- A racing car's rear wing for a 63 g toy that also flies. Children will pick the toy up by it.
- Datum: the top of a hollow tower on the body's tail, on the centre line. It is 1 mm thick with a 1.7 mm hole, and a 1.4 × 5 mm tapping screw comes up through it.
- Two flat seats lie 2.9 mm lower at x ±10.25, each 1.8 mm thick with a 2.0 mm hole.
- Two propellers of 20.5 mm radius turn below, centred at x ±38.75 and 24.5 mm ahead of the screw. The space above them must stay open, for air and for pulling them off.
- Loads: the toy's weight, 0.62 N, and falls of 1 m.
- Yearly need: 50,000.

The propellers set the span. At 45.7 mm, the front edges of the end plates stay about 4 mm outside the circle that the blade tips sweep, so they neither shade the rotors nor hinder a propeller's removal.

I mould aerofoil, end plates and supports in one piece of polypropylene, which bends when the toy lands on its back. The aerofoil is 1.7 mm thick. The mould parts along its chord, and the plates taper both ways from that line, so everything draws without slides.

Two pylons, 1.9 × 5.4 mm at their feet, stand on the seats. A 1.8 mm peg under each stops the wing from turning. Between them a 3 mm stay comes down to the tower and takes the screw in a pilot hole 4.6 mm deep. So one screw, hidden inside the body, holds the wing at three points.

CAD program (CadQuery, mm):

```python
"""Rear wing.

The origin is on the floor under the car's centre line, z points up and the nose points to -y.
The datum, the top of the tower on the tail, is at (0, 60.5, 35).
"""

import math
import cadquery as cq

PILOT_D = 1.1
PILOT_DEPTH = 4.6
BOSS_D = 3.2
LEAD_IN = 0.3
PEG_D = 1.8
AEROFOIL_NOSE, AEROFOIL_TAIL, AEROFOIL_T = (57.2, 45.2), (68.3, 50.1), 1.7
PLATE_X, PLATE_T = 22.2, 1.3
PLATE = [(54, 44, 3), (64.5, 55.2, 3), (69.8, 55.2, 2), (70.2, 51.2, 6), (68.5, 36.6, 2.5), (60.5, 36.6, 4)]  # y, z, radius; seen from the side
PYLON_X, PYLON_Y, PYLON_T, PYLON_L, PYLON_SEAT = 10.25, 60.5, 1.9, 5.4, 32.1
SEAT_T, STAY_SEAT = 1.8, 35  # a peg under each pylon locates the wing, and a screw from inside the shell draws down its middle stay


def tan(angle):
    return math.tan(math.radians(angle))


def aerofoil_z(y):
    """The height of the rear wing's chord, which is also its parting."""
    (y0, z0), (y1, z1) = AEROFOIL_NOSE, AEROFOIL_TAIL
    return z0 + (z1 - z0) * (y - y0) / (y1 - y0)


def end_plate():
    front, back, reach = PLATE[0][0] - 1, PLATE[3][0] + 1, 17
    half, thin = PLATE_T / 2, PLATE_T / 2 - reach * tan(0.8)
    section = [(half, 0), (thin, reach), (-thin, reach), (-half, 0), (-thin, -reach), (thin, -reach)]
    plate = (
        cq.Workplane("XZ", origin=(PLATE_X, front, aerofoil_z(front)))
        .polyline(section)
        .close()
        .copyWorkplane(cq.Workplane("XZ", origin=(PLATE_X, back, aerofoil_z(back))))
        .polyline(section)
        .close()
        .loft(ruled=True)
    )
    outline = (
        cq.Workplane("YZ", origin=(PLATE_X - PLATE_T, 0, 0))
        .polyline([(y, z) for y, z, _ in PLATE])
        .close()
        .extrude(2 * PLATE_T)
    )
    for y, z, radius in PLATE:
        outline = outline.edges("|X").edges(cq.selectors.NearestToPointSelector((PLATE_X, y, z))).fillet(radius)
    return (
        plate.intersect(outline)
        .edges()
        .filter(lambda e: e.BoundingBox().xlen < 0.3 and abs(e.Center().z - aerofoil_z(e.Center().y)) > 0.05)
        .fillet(0.35)
    )


def wing_supports():
    """Two pylons with a peg each, and between them the stay that takes the screw."""
    root = AEROFOIL_TAIL[1]
    more = (root - PYLON_SEAT) * tan(0.6)
    pylon = (
        cq.Workplane("XY", origin=(PYLON_X, PYLON_Y, PYLON_SEAT))
        .rect(PYLON_T, PYLON_L)
        .workplane(offset=root - PYLON_SEAT)
        .rect(PYLON_T + 2 * more, PYLON_L + 2 * more)
        .loft(ruled=True)
    )
    peg = (
        cq.Workplane("XY", origin=(PYLON_X, PYLON_Y, PYLON_SEAT - SEAT_T - LEAD_IN))
        .circle(PEG_D / 2)
        .extrude(SEAT_T + LEAD_IN)
        .faces("<Z")
        .chamfer(LEAD_IN)
    )
    pylon = pylon.union(peg)

    tip_r = (BOSS_D - 0.2) / 2
    stay = (
        cq.Workplane("XZ", origin=(0, PYLON_Y, 0))
        .polyline([
            (PILOT_D / 2 + LEAD_IN, STAY_SEAT),
            (tip_r, STAY_SEAT),
            (tip_r + (root - STAY_SEAT) * tan(0.6), root),
            (0, root),
            (0, STAY_SEAT + PILOT_DEPTH),
            (PILOT_D / 2, STAY_SEAT + PILOT_DEPTH),
            (PILOT_D / 2, STAY_SEAT + LEAD_IN),
        ])
        .close()
        .revolve(360, (0, 0, 0), (0, 1, 0))
    )

    # the supports end at the chord, inside the aerofoil
    chord = cq.Plane((0, *AEROFOIL_NOSE), (1, 0, 0), (0, aerofoil_z(0) - aerofoil_z(1), 1))
    above = cq.Workplane(chord).box(60, 60, 20, centered=(True, True, False))
    return stay.union(pylon).union(pylon.mirror("YZ")).cut(above)


(y0, z0), (y1, z1) = AEROFOIL_NOSE, AEROFOIL_TAIL
aerofoil = (
    cq.Workplane("YZ", origin=(-PLATE_X, (y0 + y1) / 2, (z0 + z1) / 2))
    .slot2D(math.hypot(y1 - y0, z1 - z0) + AEROFOIL_T, AEROFOIL_T, math.degrees(math.atan2(z1 - z0, y1 - y0)))
    .extrude(2 * PLATE_X)
)

plate = end_plate()
wing = aerofoil.union(plate).union(plate.mirror("YZ")).union(wing_supports())

result = wing
```
